- Push-pull rod from a crank in a walking robot's calf to its heel.
- At each end: a bought M8 rod end with female thread. Ball centre to the end of its shank 36 mm; thread 16 deep.
- Ball to ball 286 mm, to be set at assembly by turning the rod ends.
- The two rod ends have to be turned into line with their ball studs, then locked by M8 nuts 4 mm thick.
- Force: 119 N m on a 55 mm crank, up to 33° from square: 2.6 kN each way, reversing at every step.
- Indoors, dusty, only partly covered.
- 200 a year.

Pushing is the case that sizes the rod. A 10 mm steel bar between balls 286 mm apart buckles at π² × 210,000 × 491 / 286² = 12 kN, nearly five times the load. An 8 mm bar would manage only 5 kN.

Each end is turned down to an M8 stud, 21 mm long. Of that, 12.5 mm goes into the rod end, whose thread runs 3.5 mm deeper. The other 8.5 mm takes the lock nut, a relief groove 2.65 mm wide and 1.85 mm of spare thread. So each rod end can be screwed in by 1.85 mm, nearly one and a half turns, before its nut runs over the groove. The groove, 6.2 mm across, is the weakest section: 2.6 kN / 30 mm² = 87 MPa on average. Sharp corners would raise that about threefold, to some 260 MPa, too much to trust in a rod that reverses at every step. So both corners of each groove have a radius of 0.6 mm, which keeps the peak down to about 190 MPa, low enough for this steel.

A round bar would turn while its nuts are tightened, so two flats 8 mm apart and 12 mm long take a spanner near the lower end. The rod is made from bright 42CrMo4 bar, 239 mm overall, and blackened.

The model, in FreeCAD:

```python
"""Upper ankle rod."""

import FreeCAD as App
import Part
from FreeCAD import Vector

ROD_LENGTHS = (286, 212)
ROD_END = 36
ROD_STUD = (8, 21, (6.2, 2.65))  # thread, length, relief groove
GROOVE_RADIUS = 0.6  # in both corners of each groove, against fatigue
ROD_ENGAGED = 12.5
ROD_FLATS = (8, 12, 4)
length = ROD_LENGTHS[0]

(d, stud, (root, relief)), (across, long, rise) = ROD_STUD, ROD_FLATS
a = ROD_ENGAGED - ROD_END - stud
b = -length - a

# Half section as (radius, height), with the chamfers drawn in
profile = [
    (0, a + stud),
    (d / 2 - 0.7, a + stud),
    (d / 2, a + stud - 0.7),
    (d / 2, a + relief),
    (root / 2, a + relief),
    (root / 2, a),
    (5 - 0.5, a),
    (5, a - 0.5),
    (5, b + 0.5),
    (5 - 0.5, b),
    (root / 2, b),
    (root / 2, b - relief),
    (d / 2, b - relief),
    (d / 2, b - stud + 0.7),
    (d / 2 - 0.7, b - stud),
    (0, b - stud),
]
points = [Vector(r, 0, z) for r, z in profile]
section = Part.Face(Part.makePolygon(points + points[:1]))
rod = section.revolve(Vector(0, 0, 0), Vector(0, 0, 1), 360)

groove_corners = [e for e in rod.Edges if isinstance(e.Curve, Part.Circle) and abs(e.Curve.Radius - root / 2) < 0.01]
rod = rod.makeFillet(GROOVE_RADIUS, groove_corners)

flats = [Part.makeBox(across / 2, 12, long, Vector(x, -6, b + rise)) for x in (across / 2, -across)]
result = rod.cut(flats)
Part.show(result)
```
